This plate joins a palletizing robot's waist reducer to its column. Datum: waist axis at the plate's top, x across, y to the rear.

Below is a column flange, 350 mm square with a 220 mm opening. It has M12 threads at (±150, ±150), (±55, ±150) and (±150, ±55), and 12 mm dowels at (102, 150) and (−102, −150). Above, the reducer has a 110 mm spigot, 6 mm long, nine M12 threads on a 150 mm circle starting on x, and a grease port at (0, 93) that must be fed from the rear.

A stop block stands at radius 155, −45°. Its four M12 screws reach the column flange at ±12.5 radially and ±40 across; its 12 mm dowels are at radii 142.5 and 167.5. A small block hangs on the rear edge by M5 screws at x 32 and 52.

Loads: 3,920 N m tilting, 2,640 N m turning, 50 kN at the stop. Yearly need: 200.

The plate has to centre the reducer, pass its loads to the column and bring grease to a port it covers. S235, laser-cut from ground plate, gives flat faces cheaply. The precise holes are then bored, drilled and reamed.

The outline follows the column: 350 mm square with 16 mm corners. The thickness is 15 mm. In a crash the stop's two dowels press on it with 50,000 / (2 × 12 × 15) = 139 MPa, without counting the screws' friction. On the reducer's nine screws, tilting gives at most 4 × 3,920 / (9 × 0.15) = 11.6 kN each. They enter from below, where the column's opening leaves room for their heads.

Grease enters an M10 thread in the rear edge. An 8.5 mm way runs 86 mm inward and meets a 4 mm hole up to the port. It leaves 3.25 mm of steel above and below, and its thread 2.5 mm. The upper rim is chamfered 0.5 mm.

The part in OpenSCAD (millimetres):

```openscad
// Mounting plate.

$fn = 96;
HOLE_FN = 48;
eps = 0.01;

function polar(radius, angle, centre = [0, 0]) = centre + radius * [cos(angle), sin(angle)];
function bolt_circle(diameter, count, start = 0) =
    [for (k = [0 : count - 1]) polar(diameter / 2, start + k * 360 / count)];
function corners(x, y) = [[x, y], [-x, y], [-x, -y], [x, -y]];

PITCH = [[3, 0.5], [4, 0.7], [5, 0.8], [6, 1], [8, 1.25], [10, 1.5], [12, 1.75], [16, 2]];
CLEAR = [[3, 3.4], [4, 4.5], [5, 5.5], [6, 6.6], [8, 9], [10, 11], [12, 13.5], [16, 17.5]];
PLATE_BREAK = 0.5;
DOWEL_D = 12;
GREASE_D = 4;
PLUG_SEAT = 13;
WAIST_PILOT = 110;
WAIST_LEAD = 0.5;
CARRIER_SCREWS = bolt_circle(150, 9);
WAIST_GREASE = [0, 93];  // the reducer's grease port
STOP_R = 155;
STOP_ANGLE = -45;
STOP_SCREWS = corners(12.5, 40);
STOP_DOWELS = bolt_circle(25, 2);

function tap_drill(size) = round((size - lookup(size, PITCH) + 0.001) * 10) / 10;

// A blind hole down from z = 0.
module drill(diameter, depth) {
    translate([0, 0, -depth]) cylinder(h = depth + eps, d = diameter, $fn = HOLE_FN);
}

// Blind threads; the core hole runs on for three pitches.
module tap(size, depth) {
    drill(size, depth);
    drill(tap_drill(size), depth + 3 * lookup(size, PITCH));
}

// The thread for a plug, and the way behind it.
module grease_way(diameter, depth) {
    drill(10, PLUG_SEAT);
    drill(diameter, depth);
}

ZERO_PIN_AT = [192, 42];
COLUMN = 350;
COLUMN_CORNER = 16;
MOUNT_T = 15;
MOUNT_SCREWS = concat(corners(150, 150), corners(55, 150), corners(150, 55));
MOUNT_DOWELS = [for (i = [0, 2]) corners(102, 150)[i]];

function on_stop(points) =
    [for (p = points) polar(p[1], STOP_ANGLE + 90, polar(STOP_R + p[0], STOP_ANGLE))];
BLOCK_SCREWS = on_stop(STOP_SCREWS);
BLOCK_DOWELS = on_stop(STOP_DOWELS);
PLATE_WAY = COLUMN / 2 - WAIST_GREASE[1] + GREASE_D;  // the grease inlet
ZERO_SCREWS = [[10, 0], [-10, 0]];

// Places holes in the +y edge of the plate.
module plate_edge() {
    translate([0, COLUMN / 2, -MOUNT_T / 2]) rotate([-90, 0, 0]) children();
}

module plate_blank() {
    at = COLUMN / 2 - COLUMN_CORNER;
    hull()
        for (p = corners(at, at)) translate([p[0], p[1], -MOUNT_T]) {
            cylinder(h = MOUNT_T - PLATE_BREAK, r = COLUMN_CORNER);
            cylinder(h = MOUNT_T, r = COLUMN_CORNER - PLATE_BREAK);
        }
}

module circles(points, diameter) {
    for (p = points) translate(p) circle(d = diameter, $fn = HOLE_FN);
}

module through_holes() {
    translate([0, 0, -MOUNT_T - eps]) linear_extrude(MOUNT_T + 2 * eps) {
        circle(d = WAIST_PILOT);
        circles(concat(MOUNT_SCREWS, CARRIER_SCREWS, BLOCK_SCREWS), lookup(12, CLEAR));
        circles(concat(MOUNT_DOWELS, BLOCK_DOWELS), DOWEL_D);
    }
}

module waist_lead() {
    translate([0, 0, -WAIST_LEAD - eps])
        cylinder(h = WAIST_LEAD + 2 * eps,
                 r1 = WAIST_PILOT / 2 - eps, r2 = WAIST_PILOT / 2 + WAIST_LEAD + eps);
}

difference() {
    plate_blank();
    through_holes();
    waist_lead();
    plate_edge() grease_way(tap_drill(10), PLATE_WAY);
    translate(WAIST_GREASE) drill(GREASE_D, MOUNT_T / 2);
    plate_edge() for (p = ZERO_SCREWS) translate([ZERO_PIN_AT[1] + p[0], p[1], 0]) tap(5, 14);
}
```
